This panel closes the front of a robot vacuum's top, flush with a rim of 143.6 mm inner radius about the body's axis, and ends 65 mm ahead of that axis, where a lid begins. Measured from the axis and down from the finished top, it rests on a deck 3.4 mm down, clears a 58.8 mm round pod centred 145.8 mm ahead, and traps three 7.4 mm lenses, 94 mm ahead and 24 mm apart, whose 10.4 mm flanges stand 1.4 mm above the deck; the deck has six 6.1 mm wells, 8.6 mm down to their floors and open below, at 72/±88, 71/±47 and 112/±50 mm. It also keeps two 3 x 28 mm hinge pins in open troughs (80/±72 mm, axes 6 mm down) and stops the lid's 18 x 3.5 mm arms, hanging when shut, at 95 degrees against 2 N at 214 mm; 60,000 a year.

The panel is seen from above and carries everything underneath, so it is one ABS moulding with a polished upper face. The plate is 2.4 mm thick, and two ribs 1 mm high bring it down to the deck. Six bosses reach the wells' floors and take 2.6 mm thread-forming screws from below, so no screw shows.

The lens holes are 7.6 mm, with recesses 0.4 mm deep that hold the flanges against the deck. Four small keepers end 0.1 mm above the hinge pins, which then cannot leave their troughs.

The lid's arms meet two ribs about 13 mm behind the pins. There 2 N at 214 mm becomes 2 x 214 / 13 = 33 N, so each rib is 16 mm wide. The pod's hole has 0.15 mm of play all round and runs out through the panel's edge. The radius of 142.8 mm leaves an even gap of 0.8 mm to the rim.

CAD program (OpenSCAD, mm):

```openscad
// Front panel. The origin lies on the body's axis at the floor, 70 mm below the finished top; -x points ahead and z up.

$fn = 96;

SIDES = [-1, 1];
DEEP_DRAFT = 0.6;
PIN_DRAFT = 0.55;
LEAD_IN = 0.3;
PILOT = 2.05;  // 2.6 mm thread-forming screws
BOSS = 5.8;
BODY_R = 157.5;
TOP = 70;
DECK_TOP = 66.6;
PANEL_R = 142.8;
PANEL = 2.4;
SEAM_X = -65;
SEAM = 0.5;
PANEL_Z = TOP - PANEL;
PANEL_SCREWS = concat(pair(-72, 88), pair(-71, 47), pair(-112, 50));
PANEL_FOOT = 61.4;
LAMP_X = -94;
LAMP_PITCH = 24;
LAMP_D = 7.4;
LAMP_SEAT = 0.4;
LAMPS = [for (k = [-1, 0, 1]) [LAMP_X, k * LAMP_PITCH]];
POD_X = -145.8;
POD_R = 29.4;
HINGE_X = -80;
HINGE_Y = 72;
HINGE_Z = 64;
LID_SWING = 95;
HINGE_W = 18;
HINGE_T = 3.5;
HINGE_PIN_L = 28;
STOP_REACH = 13.2;
eps = 0.01;

// A place on the left side, and its twin on the right.
function pair(x, y) = [for (side = SIDES) [x, side * y]];

// How far a drafted wall leans over that height.
function lean(height, draft) = abs(height) * tan(draft);

module at(places) {
    for (p = places) translate(p) children();
}

// Ribs and pads that hang from the height root down to the height tip.
module block(places, length, width, root, tip) {
    at(places)
        translate([-length / 2, -width / 2, tip])
            cube([length, width, root - tip + eps]);
}

// Round bosses that hang from root down to tip, d across at the tip.
module post(places, d, root, tip, draft) {
    h = root - tip + eps;
    at(places)
        translate([0, 0, tip])
            cylinder(h = h, r1 = d / 2, r2 = d / 2 + lean(h, draft));
}

// Blind holes with a lead-in at the mouth; d is their mean size.
module bore(places, d, mouth, end, lead = LEAD_IN, draft = PIN_DRAFT) {
    taper = lean(end - mouth - lead, draft) / 2;
    r = d / 2 + taper;
    at(places)
        rotate_extrude()
            polygon([
                [0, mouth - eps], [r + lead + eps, mouth - eps],
                [r, mouth + lead], [d / 2 - taper, end], [0, end]
            ]);
}

module hole(places, d, start, end) {
    at(places)
        translate([0, 0, start - eps])
            cylinder(h = end - start + eps, d = d);
}

// The white top ahead of the seam, with a chamfer along it.
module top_plate(edge = 0.3) {
    x = SEAM_X - SEAM / 2;
    intersection() {
        rotate_extrude($fn = 360)
            polygon([
                [0, PANEL_Z], [PANEL_R, PANEL_Z], [PANEL_R, TOP - 0.4],
                [PANEL_R - 0.4, TOP], [0, TOP]
            ]);
        rotate([90, 0, 0])
            linear_extrude(2 * BODY_R, center = true)
                polygon([
                    [-BODY_R, PANEL_Z - 1], [x, PANEL_Z - 1], [x, TOP - edge],
                    [x - edge - 1, TOP + 1], [-BODY_R, TOP + 1]
                ]);
    }
}

difference() {
    union() {
        top_plate();

        // Bosses, feet, keepers of the hinge pins and the lid's stops
        post(PANEL_SCREWS, BOSS, PANEL_Z, PANEL_FOOT, DEEP_DRAFT);
        block([[SEAM_X - 5, 0]], 1.3, 80, PANEL_Z, DECK_TOP);
        block([[-106, 0]], 1.3, 84, PANEL_Z, DECK_TOP);
        for (end = SIDES)
            block(pair(HINGE_X, HINGE_Y + end * (HINGE_PIN_L / 2 - 2.4)), 2.6, 1.4, PANEL_Z, HINGE_Z + 1.6);
        block(pair(HINGE_X + STOP_REACH - 0.7, HINGE_Y), 1.4, HINGE_W - 2,
              PANEL_Z, HINGE_Z + HINGE_T / 2 + lean(STOP_REACH, LID_SWING - 90));
    }
    hole([[POD_X, 0]], 2 * POD_R + 0.3, PANEL_Z, TOP + eps, $fn = 240);
    hole(LAMPS, LAMP_D + 0.2, PANEL_Z, TOP + eps);
    // Seats of the lenses
    hole(LAMPS, LAMP_D + 3.4, PANEL_Z, PANEL_Z + LAMP_SEAT);
    bore(PANEL_SCREWS, PILOT, PANEL_FOOT, PANEL_FOOT + 6.8);
}
```
